- This part carries the mixing pad of a vortex mixer and comes off by hand for washing, with a straight pull of 15 to 50 N and no tools.
- Datum: the post's axis, heights from the foot of its taper.
- Steel post: 13 mm across at the foot, tapering 5° a side, 20.4 mm long. A flat 3.6 mm from the axis starts at 15.5 mm. A groove 1.05 mm deep has its upper edge at 4.6 mm, with a flank at 49° to the axis.
- Pad: closed-cell foam, 90 mm across, 12 mm thick.
- The post orbits at 2 mm radius inside a 39 mm housing opening. The collar round it, 42 mm outside, reaches height 8 mm when the head is pressed down. A boot ends 0.7 mm below the foot.
- Loads: 30 N down anywhere on the pad; up to 4,200 rpm. It must not rattle or turn on the post.
- Spills must fall outside the collar. Wiped with 70% ethanol.
- 3,000 a year.

A head that lifts off by hand yet never rattles needs a seat without play and a spring to hold it there. The hub's bore matches the post's taper, and a flat in it keys the head.

Two fingers moulded in one with the disc drop into the groove. They stay bent by 0.35 mm, so they press on its sloping flank and draw the hub down. To come out they bend 0.85 mm. At 17 mm long and 2.6 mm thick at the root, that strains them by 1.5 x 2.6 x 0.85 / 17² = 1.1%, which I expect tough PC-ABS to stand. The pull-off force and ethanol's effect are to be tested.

Every 10 g here adds 0.01 x 0.002 x 440² = 3.9 N of orbiting force, so the deck is only 2.2 mm thick, with twelve ribs 7 mm deep against an edge press. That edge is also to be tested.

Windows through the deck let the mould form the snap beads without slides; the glued pad covers them. The 93 mm skirt sheds spills well outside the collar and stays 4.5 mm above it.

CAD program (CadQuery, mm):

```python
"""Disc carrier."""

import math
import cadquery as cq

POST_D = 13
POST_TAPER = 5
POST_FLAT = 3.6
FLAT_Z = 15.5
SNAP_EDGE, SNAP_Z, SNAP, SNAP_PRELOAD, SNAP_ANGLE = 4.6, 3.7, 0.5, 0.35, 49  # the groove's upper edge, the beads' middle, their catch and preload, and their flank
FINGER_W, FINGER_X, FINGER_DRAFT, HUB_D = 5.2, 8.4, 3, 16
DISC_D, DISC_LOW, DISC_TOP, DISC_WALL, DISC_EDGE, NECK_D = 93, 12.5, 24, 2.2, 0.6, 28
FOAM_D = 90
FOAM_SINK = 1
DECK = DISC_TOP - FOAM_SINK
FINGER_L = DECK - DISC_WALL


def turn(*points):
    """Revolves a half section of (radius, z) points about Z."""
    return cq.Workplane("XZ").polyline(points).close().revolve(360, (0, 0), (0, 1))


def rod(d, z0, z1, draft=0):
    """A round of diameter d at z0, which narrows by draft toward z1."""
    return turn((0, z0), (d / 2, z0), (d / 2 - abs(z1 - z0) * math.tan(math.radians(draft)), z1), (0, z1))


def block(length, width, z0, z1, draft):
    """A centred block of length by width at z0, which narrows by draft toward z1."""
    slim = 2 * abs(z1 - z0) * math.tan(math.radians(draft))
    return (
        cq.Workplane("XY", origin=(0, 0, z0))
        .rect(length, width)
        .workplane(offset=z1 - z0)
        .rect(length - slim, width - slim)
        .loft(ruled=True)
    )


def taper(z):
    """The radius of the post, and of the hub's bore, at z above the hub's foot."""
    return POST_D / 2 - z * math.tan(math.radians(POST_TAPER))


def snap_flank(depth):
    """The point of the groove's upper flank that lies depth inside its edge."""
    return taper(SNAP_EDGE) - depth, SNAP_EDGE - depth / math.tan(math.radians(SNAP_ANGLE))


def finger_windows():
    """The room round the two snap fingers, from their beads up through the deck."""
    inner = snap_flank(SNAP + SNAP_PRELOAD)[0] - 0.7
    window = block(FINGER_X - inner, FINGER_W + 2.4, SNAP_Z, DISC_TOP, -FINGER_DRAFT)
    x = (FINGER_X + inner) / 2
    return window.translate((x, 0, 0)).union(window.translate((-x, 0, 0)))


def snap_finger():  # drawn as moulded, SNAP_PRELOAD into the groove's flank
    bend, crest, tip = SNAP + SNAP_PRELOAD, taper(SNAP_EDGE), 1.2
    (back, back_z), crest_top = snap_flank(-0.8), snap_flank(SNAP)[1]
    outer = lambda z: FINGER_X + (z - SNAP_Z) * math.tan(math.radians(FINGER_DRAFT))
    width = block(NECK_D, FINGER_W, SNAP_Z, SNAP_Z + DECK, 0.55).union(
        block(NECK_D, FINGER_W, SNAP_Z, SNAP_Z - DECK, 0.55)
    )
    back += SNAP
    room = turn((0, tip), (back, tip), (crest, 2 * SNAP_Z - crest_top), (crest, crest_top), (back, back_z), (back + 0.2, DECK), (0, DECK))
    return (
        cq.Workplane("XZ")
        .polyline([(0, tip), (outer(tip), tip), (outer(DECK), DECK), (0, DECK)])
        .close()
        .extrude(FINGER_W, both=True)
        .intersect(width)
        .cut(room.translate((-bend, 0, 0)))
    )


r, neck, under = DISC_D / 2, NECK_D / 2, FINGER_L
windows, finger = finger_windows(), snap_finger()

# the post's taper, and a flat that keys the head
flat = block(POST_D, 2, FLAT_Z + 1, FLAT_Z + 1 + under, -0.6).translate((0, POST_FLAT + 1.1, 0))
bore = rod(POST_D, 0, under, POST_TAPER).cut(flat)

part = turn(
    (0, DECK), (FOAM_D / 2 + 0.2, DECK), (FOAM_D / 2 + 0.3, DISC_TOP), (r - DISC_EDGE, DISC_TOP), (r, DISC_TOP - DISC_EDGE), (r - 0.2, DISC_LOW), (r - 1.7, DISC_LOW), (r - 1.9, under),
    (neck + 0.1, under), (neck - 0.2, 0), (neck - 1.7, 0), (neck - 2, under), (0, under),
)
part = part.edges("%CIRCLE").filter(lambda e: abs(e.Center().z - under) < 1e-4).fillet(0.6)
part = part.union(rod(HUB_D, 0, under, -0.6))

# ribs
rib = block(r - neck, 1.2, under, under - 7, 1)
ribs = (
    cq.Workplane("XY")
    .polarArray((r + neck) / 2 - 1, 15, 360, 12)
    .eachpoint(lambda loc: rib.val().moved(loc))
)
part = part.union(ribs)

# struts from hub to neck
strut = block(7, 1.6, under, 1, 0.8).translate((neck - 4.2, 0, 0))
for angle in (55, 125, 235, 305):
    part = part.union(strut.rotate((0, 0, 0), (0, 0, 1), angle))

part = (
    part.cut(bore)
    .cut(windows)
    .cut(block(2 * FINGER_X, FINGER_W + 2.4, SNAP_Z, 0, -1))
    .union(finger)
    .union(finger.mirror("YZ"))
)

result = part
```
